Two end plates close a clear ring, 116 mm inside and 126 mm outside, in which an underwater camera tilts on a fixed 8 mm axle; one design serves both sides, 200 a year, under 1.2 MPa of sea water. Measured from the ring's end face and the tilt axis, the axle ends 2 to 3 mm inside the plate and is held by an M4 screw, a servo bracket takes two M3 screws at 35.3 mm to one side, level with the axis and 17 mm below, a 3 mm stop pin stands 17 mm out on that side, and the camera's carrier turns 0.7 mm away. Outside, an arm is held by four M3 screws on a 76 mm circle, at 45 degrees to the level, and seals on a 64 mm circle, inside which leads must pass 25 mm above or below the axis.

The water puts about 1.2 x 12,470 = 15 kN on each plate, so bending decides its thickness. A plain 6061 disc 8.5 mm thick, carried at 60 mm radius, would see about 74 MPa and sag 0.25 mm, which the carrier's 0.7 mm gap allows.

Two slots, 16 x 6 mm, pass the leads and weaken it. So a square middle holding the slots and screws keeps the full thickness, and only the zone round it is hollowed to a 4 mm skin. I expect a peak near 140 MPa, half the yield stress, to be proved under pressure.

Spigot, seal groove and axle seat are turned in one chucking, so they share an axis. The spigot is 115.8 mm across and 6 mm long, with a groove for a 2 mm O-ring. Hollow, slots and holes are milled. The M3 threads are blind, and the axle's M4 hole, which goes right through, lies inside the arm's seal, so no screw opens a leak. The outer edge is rounded to 7 mm, and the plate is hard to snag.

The part in build123d (millimetres):

```python
"""Camera cheek. z = 0 is the face that the window lies against."""

import math
from functools import cache
from build123d import *

PITCH = {2: 0.4, 2.5: 0.45, 3: 0.5, 4: 0.7, 5: 0.8, 6: 1, 8: 1.25}
CLEAR = {2: 2.4, 2.5: 2.9, 3: 3.4, 4: 4.5, 5: 5.5, 8: 9}
SINK = 2.24  # ISO 10642 head, in diameters
BIG_GLAND = 1.5
BIG_GLAND_W = 2.8
DRUM_D = 126
BAND_ID = 116
CHEEK_T = 8.5
CHEEK_R = 7
SPIGOT_L = 6
SPIGOT_ID = 107
ARM_SCREW_R = 38
CHEEK_BOSS, CHEEK_SKIN, CHEEK_SLOT, CHEEK_SLOT_Y = 9, 4, (16, 6), 25
AXLE_D = 8
AXLE_SEAT = 3
MODULE = 0.8
GEAR_TEETH = 48
PINION_TEETH = 40
SERVO_X = MODULE * (GEAR_TEETH + PINION_TEETH) / 2 + 0.1
BRACKET_SCREW_Y = (0, -17)
STOP_R = 17
SIDES = (-1, 1)  # below and above the axis
DOWN = (Align.CENTER, Align.CENTER, Align.MAX)
FLIP = Rot(180, 0, 0)


def sin(angle):
    return math.sin(math.radians(angle))


def cos(angle):
    return math.cos(math.radians(angle))


def tan(angle):
    return math.tan(math.radians(angle))


def ring_of(radius, count, start=0):
    return [(radius * cos(start + 360 * k / count), radius * sin(start + 360 * k / count)) for k in range(count)]


ARM_HOLES = ring_of(ARM_SCREW_R, 4, 45)


def outline(points, plane=Plane.XY):
    """A closed outline through (x, y), or (x, y, radius) at a rounded corner."""
    with BuildSketch(plane) as sketch:
        Polygon(*[p[:2] for p in points], align=None)
        for x, y, radius in (p for p in points if len(p) == 3):
            fillet(sketch.vertices().sort_by_distance((x, y, 0))[0], radius)
    return sketch.sketch


def half_section(*points):
    """The section of a round piece, through (radius, z)."""
    return outline(points, Plane.XZ)


def drill_depth(d, depth, pitch=None):
    """How deep the tap drill's full diameter goes under a thread."""
    return depth + 1.6 * (pitch or PITCH[d])


@cache
def tapped_hole(d, depth, pitch=None):
    """A blind thread from z = 0 down, over its tap drill's hole."""
    core, floor = (d - (pitch or PITCH[d])) / 2, drill_depth(d, depth, pitch)
    with BuildPart() as hole:
        revolve(half_section((0, 0), (d / 2, 0), (d / 2, -depth), (core, -depth), (core, -floor), (0, -floor - core * tan(20))))
    return hole.part


@cache
def drilled_hole(d, depth, point=140):
    with BuildPart() as hole:
        revolve(half_section((0, 0), (d / 2, 0), (d / 2, -depth), (0, -depth - d / 2 / tan(point / 2))))
    return hole.part


@cache
def sunk_hole(d, depth, head=SINK):
    """A clearance hole with a 90 degree countersink at z = 0."""
    with BuildPart() as hole:
        revolve(half_section((0, 0), (head * d / 2, 0), (CLEAR[d] / 2, CLEAR[d] / 2 - head * d / 2), (CLEAR[d] / 2, -depth), (0, -depth)))
    return hole.part


def bore(d, depth):
    """A flat-bottomed hole from z = 0 down, at the places in use."""
    Cylinder(d / 2, depth, align=DOWN, mode=Mode.SUBTRACT)


def belt_plan(circles, inset, z):
    """An outline stretched round circles (x, y, radius), anticlockwise; a negative radius is a hollow."""
    wheels = [(Vector(x, y), r - inset) for x, y, r in circles]
    normals = []
    for (a, ra), (b, rb) in zip(wheels, wheels[1:] + wheels[:1]):
        normals.append((b - a).normalized().rotate(Axis.Z, -math.degrees(math.acos((ra - rb) / (b - a).length))))
    with BuildSketch(Plane.XY.offset(z)) as sketch:
        with BuildLine():
            for k, (centre, r) in enumerate(wheels):
                before, after, (following, next_r) = normals[k - 1], normals[k], wheels[(k + 1) % len(wheels)]
                TangentArc(centre + before * r, centre + after * r, tangent=before.rotate(Axis.Z, 90))
                Line(centre + after * r, following + after * next_r)
        make_face()
    return sketch.sketch


spigot, groove, middle = BAND_ID / 2 - 0.1, BAND_ID / 2 - BIG_GLAND, -SPIGOT_L / 2 - 0.3
hub = belt_plan([(*at, CHEEK_BOSS / 2) for at in (*ARM_HOLES, *[(SERVO_X, y) for y in BRACKET_SCREW_Y[::-1]])], 0, 0)
with BuildPart() as cheek:
    revolve(half_section((0, 0), (SPIGOT_ID / 2, 0), (SPIGOT_ID / 2, -SPIGOT_L), (spigot - 0.3, -SPIGOT_L), (spigot, 0.3 - SPIGOT_L), (spigot, middle - BIG_GLAND_W / 2),
                         (groove, middle - BIG_GLAND_W / 2), (groove, middle + BIG_GLAND_W / 2), (spigot, middle + BIG_GLAND_W / 2), (spigot, 0),
                         (DRUM_D / 2, 0), (DRUM_D / 2, CHEEK_T, CHEEK_R), (0, CHEEK_T)))
    with Locations((0, 0, CHEEK_T)):
        add(sunk_hole(4, CHEEK_T), mode=Mode.SUBTRACT)
    with Locations(FLIP):
        bore(AXLE_D + 0.05, AXLE_SEAT)
    with BuildSketch():  # the middle, which bends most and has the slots, keeps its full thickness: 140 MPa at 120 m
        Circle(SPIGOT_ID / 2)
        add(hub, mode=Mode.SUBTRACT)
    extrude(amount=CHEEK_T - CHEEK_SKIN, mode=Mode.SUBTRACT)
    with BuildSketch():
        with Locations(*[(0, side * CHEEK_SLOT_Y) for side in SIDES]):
            SlotOverall(*CHEEK_SLOT)
    extrude(amount=CHEEK_T, mode=Mode.SUBTRACT)
    with Locations(*[(x, y, CHEEK_T) for x, y in ARM_HOLES], *[Pos(SERVO_X, y, 0) * FLIP for y in BRACKET_SCREW_Y]):
        add(tapped_hole(3, 5.8), mode=Mode.SUBTRACT)
    with Locations(Pos(STOP_R, 0, 0) * FLIP):
        add(drilled_hole(2.97, 5), mode=Mode.SUBTRACT)

result = cheek.part
```
